This is half of the outer shell of a hopping ball, split at its equator. Datum: the ball's centre, z to the pole. The outside stays within radius 110, and the ball must lie still on a table. What turns inside needs radius 102.5; a wire duct lies on the inner wall from 103.3 to 105.9. On the x axis a hub meets the shell at each end: a flat face 20 mm wide at x = ±104.5, with a key 14 wide and 10 high reaching to 106.7, centred on the equator. Outside each hub a 2 mm cover lies on the two facets beside the ridge and straps both halves to the hub. Two of its M3 screws per hub enter this half, square to those facets, 10 above the equator and 6.5 to each side. At the pole a cap needs a slot 18 long in y and 7 wide in x, centred at x = -10, and four 4 mm holes at radius 20, 14 degrees off the x axis. Landings give up to 1.1 kN anywhere. Visitors must see in. Ten a year; both halves should be interchangeable.

Flat facets make the ball lie still, so the outside is a polyhedron with its corners at radius 110. The bore is round, radius 106, which clears the duct and leaves 4 mm at the corners, where the webs meet, but as little as 0.9 mm in the middle of a closed facet.

Ten pieces a year pay for no mould, so it is bored, turned and milled from 6061-T6. I estimate 190 MPa in a landing, against a yield of 240. There are 56 windows between 5 mm webs. They are cut from eight directions, each within 26 degrees of square, and their corners are R3 or R2.2 for the cutter.

At the rim two lips, 1.15 thick and 2 high, alternate with two rebates, so a second identical half, turned over, locks into it. Half-notches 14.06 wide and 5.03 high take the hubs' keys and clock them. The inner wall is milled flat where each hub seats. Both halves get the cap's slot and holes, though only one uses them.

The model, in build123d:

```python
"""Shell half. Bored and milled from the solid. Its rim, at z = 0, has two lips and two rebates, so that two like halves lock each other."""

import math
from build123d import *

BALL_R = 110
HOLLOW_R, BELT_R, CROWN_PAD_D = 106, 104.5, 32  # the bore leaves 0.9 in the middle of a facet, 4 at a corner and 2.4 at the rim
WEB = 5
WINDOW_R, RING_WINDOW_R = 3, 2.2
RING_BORE, RING_REACH = 12, 9.5
WINDOW_VIEWS = [(0, 32), (30.3, 35), (90, 20)]  # bearing and height from which the windows of a quarter are cut, within 26 degrees of square
SEAM_W = 1.5
LIP_T, LIP_H, LIP_ARC, LIP_PLAY, LIP_RUN_OUT_D = 1.15, 2, (14, 65), 0.1, 6  # the arc's start and length
HUB_FLAT_W, HUB_FLAT_H, HUB_FLAT_R = 20, 16.5, 3.5
LEAD_SLOT = (18, 7)
LEAD_SLOT_X = -10
COVER_SCREW = (6.5, 10)  # from the ridge, from the equator
TIE_ANGLE = 14
TIE_HOLE = 4
TIE_HOLE_R = 20
M3_CLEAR = 3.4
SEAT_PLAY = 0.06
LEAD_IN = 0.3
HUB_KEY_D = 14
HUB_KEY_FLATS = 10
PHI = (1 + math.sqrt(5)) / 2
ICOSAHEDRON = dict(A=(0, -1, PHI), B=(1, -PHI, 0), C=(PHI, 0, 1), D=(-1, -PHI, 0), F=(PHI, 0, -1), a=(0, 1, PHI), b=(1, PHI, 0))
X, Y, Z = Vector(1, 0, 0), Vector(0, 1, 0), Vector(0, 0, 1)


def node(name):
    """A corner of the shell: the mean of three corners of the icosahedron, brought out to the ball. Two names give the middle between them."""
    points = [sum((Vector(ICOSAHEDRON[c]) for c in n), Vector()).normalized() * BALL_R for n in name.split("/")]
    return sum(points, Vector()) / len(points)


def mirrored(points):
    """Those points, and their images in the two upright planes where these differ."""
    centre = middle(points)
    return [[Vector(sx * p.X, sy * p.Y, p.Z) for p in points] for sx in ((1, -1) if abs(centre.X) > 0.01 else (1,)) for sy in ((1, -1) if abs(centre.Y) > 0.01 else (1,))]


def middle(points):
    return sum(points, Vector()) / len(points)


def facet_plane(corners):
    """The outer face of a facet, z pointing out of the ball."""
    a, b, c = corners
    out = (b - a).cross(c - a).normalized()
    return Plane(a, x_dir=b - a, z_dir=out if out.dot(a) > 0 else -out)


QUARTER = {
    "shut": ["AAa Aaa AaC", "AAa AAC AaC", "AAA AAC AAa", "AAA AAB AAD", "AAA AAB AAC", "ABC ACC BCC", "ABB BBB BBD", "ABB BBB BBC", "BBB BBC BBC/BBF", "BBC BCF BBC/BBF", "BCF CCF CCF/CFF"],
    "open": ["AaC AAC ACC", "AaC ACC aCC", "AAB AAC ABC", "AAC ABC ACC", "AAB AAD ABD", "AAB ABB ABD", "AAB ABB ABC", "ABB ABC BBC", "ABC BBC BCC", "ABB ABD BBD", "ABD BBD BDD", "BBC BCC BCF", "BCC BCF CCF"],
    "ring": ["CCC ACC aCC", "CCC ACC BCC", "CCC BCC CCF"],
}
FACETS = [(corners, kind) for kind, rows in QUARTER.items() for row in rows for corners in mirrored([node(name) for name in row.split()])]
VIEWS = [view for bearing, height in WINDOW_VIEWS for [view] in mirrored([X.rotate(Axis.Y, -height).rotate(Axis.Z, bearing)])]
RINGS = [corner for [corner] in mirrored([node("CCC")])]
SEAMS = [[node(name).rotate(Axis.Z, turn) for name in ("BBC/BBF", "BBC")] for turn in (0, 180)]
POLE = node("AAa").Z  # the ridge under the cap, and those under the hub covers
CROWN_FACET = facet_plane(FACETS[0][0])
ROOF = math.degrees(math.acos(CROWN_FACET.z_dir.Z))  # slope of the facets beside a ridge
BELT_HIGH, CROWN_PAD_Z = (math.sqrt(HOLLOW_R**2 - r**2) for r in (BELT_R, CROWN_PAD_D / 2))
TIE_SPOTS = [(TIE_HOLE_R * math.cos(math.radians(a)), TIE_HOLE_R * math.sin(math.radians(a))) for a in (TIE_ANGLE, -TIE_ANGLE, 180 + TIE_ANGLE, 180 - TIE_ANGLE)]
BOTTOM, TOP = (Align.CENTER, Align.CENTER, Align.MIN), (Align.CENTER, Align.CENTER, Align.MAX)


def at(point, z=Z, x=None):
    """A place: its origin, the way of its z axis and of its x axis."""
    return Location(Plane(Vector(point), x_dir=x, z_dir=z))


def roof_seats(ridge, rise):
    """The four screws of a hub, square to the shell's two facets beside a ridge along y, and so far above them."""
    return [Pos(0, 0, ridge) * Rot(0, side * ROOF, 0) * Pos(side * COVER_SCREW[0], y, rise) for side in (1, -1) for y in (-COVER_SCREW[1], COVER_SCREW[1])]


def view_of(corners):
    """The way from which a facet's window is cut."""
    return max(VIEWS, key=facet_plane(corners).z_dir.dot)


def window(corners, kind):
    """The opening of a facet as the cutter sees it: half a web inside each edge, and short of the ring."""
    facet, view = facet_plane(corners), Plane(middle(corners), z_dir=view_of(corners))
    flat = [facet.to_local_coords(p) for p in corners]
    with BuildSketch(facet) as sharp:
        Polygon(*[(p.X, p.Y) for p in (flat if flat[2].Y > 0 else flat[::-1])], align=None)
        offset(amount=-WEB / 2)
        if kind == "ring":
            toward = flat[1].normalized() + flat[2].normalized()
            Rectangle(2 * RING_REACH, 4 * RING_REACH, rotation=math.degrees(math.atan2(toward.Y, toward.X)), mode=Mode.SUBTRACT)
    seen = sorted((view.to_local_coords(Vector(v)) for v in sharp.sketch.vertices()), key=lambda p: math.atan2(p.Y, p.X))
    with BuildSketch(view) as opening:
        Polygon(*[(p.X, p.Y) for p in seen], align=None)
        fillet(opening.vertices(), RING_WINDOW_R if kind == "ring" else WINDOW_R)
    return opening.sketch


def dome():
    """The solid upper half of the polyhedron."""
    rim = {round(math.atan2(p.Y + 1e-6, p.X), 3): p for corners, _ in FACETS for p in corners if abs(p.Z) < 1e-6}
    outlines = [corners for corners, _ in FACETS] + [[rim[bearing] for bearing in sorted(rim)]]
    return Solid(Shell([Face(Wire.make_polygon(outline)) for outline in outlines]))


def lead_slot(less=0):
    with BuildSketch() as slot:
        with Locations((LEAD_SLOT_X, 0)):
            RectangleRounded(LEAD_SLOT[1] - 2 * less, LEAD_SLOT[0] - 2 * less, RING_WINDOW_R - less)
    return slot.sketch


def hub_flats():
    with BuildSketch() as flats:
        with PolarLocations(BELT_R - HUB_FLAT_R - 1, 2):
            RectangleRounded(2 * HUB_FLAT_R + 2, HUB_FLAT_W + 2 * HUB_FLAT_R, HUB_FLAT_R)
    return flats.sketch


def shell_lip():
    start, length = LIP_ARC
    with BuildPart() as lip:
        with BuildSketch(Plane.XZ.rotated((0, 0, start))) as section:
            with Locations((BELT_R, 0)):
                Rectangle(LIP_T, LIP_H, align=(Align.MIN, Align.MAX))
            chamfer(section.vertices().group_by(Axis.Y)[0].sort_by(Axis.X)[-1], LEAD_IN)
        revolve(axis=Axis.Z, revolution_arc=length)
    return lip.part


SHELL_HOLES = [at(X * side * POLE, X * side, Y * side) * seat for side in (1, -1) for seat in roof_seats(0, 0)[1::2]]

start, length = LIP_ARC
with BuildPart() as half:
    add(dome())
    with BuildSketch(Plane.XZ):
        with BuildLine():
            Polyline((CROWN_PAD_D / 2, CROWN_PAD_Z), (0, CROWN_PAD_Z), (0, 0), (BELT_R, 0), (BELT_R, BELT_HIGH))
            RadiusArc((BELT_R, BELT_HIGH), (CROWN_PAD_D / 2, CROWN_PAD_Z), -HOLLOW_R)
        make_face()
    revolve(axis=Axis.Z, mode=Mode.SUBTRACT)
    extrude([window(corners, kind).face() for corners, kind in FACETS if kind != "shut"], amount=3 * WEB, both=True, mode=Mode.SUBTRACT)
    with Locations(*[at(corner, max(VIEWS, key=corner.dot)) for corner in RINGS]):
        Cylinder(RING_BORE / 2, 4 * WEB, mode=Mode.SUBTRACT)
    for foot, top in SEAMS:
        with Locations(foot, top):
            Sphere(SEAM_W / 2, mode=Mode.SUBTRACT)
        with Locations(foot):
            Cylinder(SEAM_W / 2, top.Z, align=BOTTOM, mode=Mode.SUBTRACT)
    # The joint at the rim, and the hubs' seats
    with BuildSketch():
        with PolarLocations(0, 2):
            SlotArc(CenterArc((0, 0), BELT_R + LIP_T + LIP_PLAY - LIP_RUN_OUT_D / 2, -start, -length, mode=Mode.PRIVATE), LIP_RUN_OUT_D)
    extrude(amount=LIP_H + 2 * LIP_PLAY, mode=Mode.SUBTRACT)
    with PolarLocations(0, 2):
        add(shell_lip())
    extrude(hub_flats(), amount=HUB_FLAT_H, mode=Mode.SUBTRACT)
    Box(2 * BALL_R, HUB_KEY_D + SEAT_PLAY, HUB_KEY_FLATS + SEAT_PLAY, mode=Mode.SUBTRACT)
    with Locations(*SHELL_HOLES):
        Cylinder(M3_CLEAR / 2, 2 * WEB, mode=Mode.SUBTRACT)
    # Under the cap
    extrude(Pos(0, 0, POLE) * lead_slot(), amount=-WEB, mode=Mode.SUBTRACT)
    with Locations(*[(x, y, POLE) for x, y in TIE_SPOTS]):
        Cylinder(TIE_HOLE / 2, 2 * WEB, align=TOP, mode=Mode.SUBTRACT)

result = half.part
```
